A small gearmotor hangs from four plastic posts inside a camera turntable, and this part joins the two while keeping the gear centres true. From the pan axis, the gearhead's 8 mm bush is at (28.8, 0) and stands 2 mm proud of its face; its two ears take M3 screws from below at (15.8, ±24), and the posts take 2.9 mm thread-forming screws from below at (25.5, ±25.5) and (0, ±30). Above the gearhead's face, the pinion begins at 3.5 mm and a 49 mm gear on the pan axis at 8 mm; the pinion is pushed sideways by up to 78 N at a height of 12 mm, with 0.35 N m of torque. Yearly need is 20,000, for dry indoor use.

Only 3.5 mm lies between gearhead and pinion, so this has to be a flat sheet. I use 1.2 mm aluminium 5052-H32, which is light and needs no coating indoors.

What matters is the distance from the gearhead's bush to the posts, because it sets the gear centres. Stamping with a compound die pierces all the holes and cuts the outline in one stroke, so that distance is held by the tool and not by the operator. The bush hole is 8.1 mm and does the locating.

The gearhead's ears have plain holes, so the M3 threads must be in the plate. A 1.2 mm sheet is too thin to tap, and 4.2 mm holes take clinch nuts instead; they stand 1.5 mm high, well under the gear. The post holes are 3.1 mm. The outline is a broad horseshoe, open towards −x, whose two arms reach back to the rear posts.

The part in build123d (millimetres):

```python
"""Motor plate."""

from build123d import *

SCREW_HOLE = 3.3
SHEET = 1.2
SMALL_CLINCH_HOLE = 4.2
MOTOR_POSTS = [(x, side * y) for x, y in ((25.5, 25.5), (0, 30)) for side in (1, -1)]
MODULE = 0.8
PINION_TEETH = 12
WHEEL_TEETH = 60
CENTRES = MODULE * (PINION_TEETH + WHEEL_TEETH) / 2
MOTOR_EAR_X = -13
MOTOR_EAR_Y = 24
BUSH_D = 8
MOTOR_PLATE_EDGE, MOTOR_PLATE_NOSE, MOTOR_PLATE_BAY = 4.5, (38, 10), (17, 15)


def mirrored(corners):
    """The other half of an outline that is symmetric about x."""
    return [(x, -y, *radius) for x, y, *radius in reversed(corners)]


MOTOR_EARS = [(MOTOR_EAR_X, side * MOTOR_EAR_Y) for side in (1, -1)]


def rounded(corners):
    """A closed outline through corners (x, y) or (x, y, radius)."""
    with BuildSketch(mode=Mode.PRIVATE) as sketch:
        with BuildLine():
            Polyline([c[:2] for c in corners], close=True)
        make_face()
        for corner in corners:
            if len(corner) == 3:
                fillet(sketch.vertices().sort_by_distance((*corner[:2], 0))[0], corner[2])
    face = sketch.sketch.face()
    return face if face.normal_at().Z > 0 else -face


def motor_plate_corners():
    (front_x, front_y), (rear_x, rear_y), e = MOTOR_POSTS[0], MOTOR_POSTS[2], MOTOR_PLATE_EDGE
    half = [(*MOTOR_PLATE_NOSE, 10), (front_x + e - 1, front_y + e, e), (rear_x - e, rear_y + e + 0.5, e), (rear_x - e, rear_y - e - 1, 3), (*MOTOR_PLATE_BAY, 6)]
    return half + mirrored(half)


MOTOR_PLATE_HOLES = [(CENTRES, 0, BUSH_D + 0.1), *[(CENTRES + x, y, SMALL_CLINCH_HOLE) for x, y in MOTOR_EARS], *[(*p, SCREW_HOLE - 0.2) for p in MOTOR_POSTS]]

with BuildPart() as plate:
    with BuildSketch():
        add(rounded(motor_plate_corners()))
        for x, y, d in MOTOR_PLATE_HOLES:
            with Locations((x, y)):
                Circle(d / 2, mode=Mode.SUBTRACT)
    extrude(amount=SHEET)

result = plate.part
```
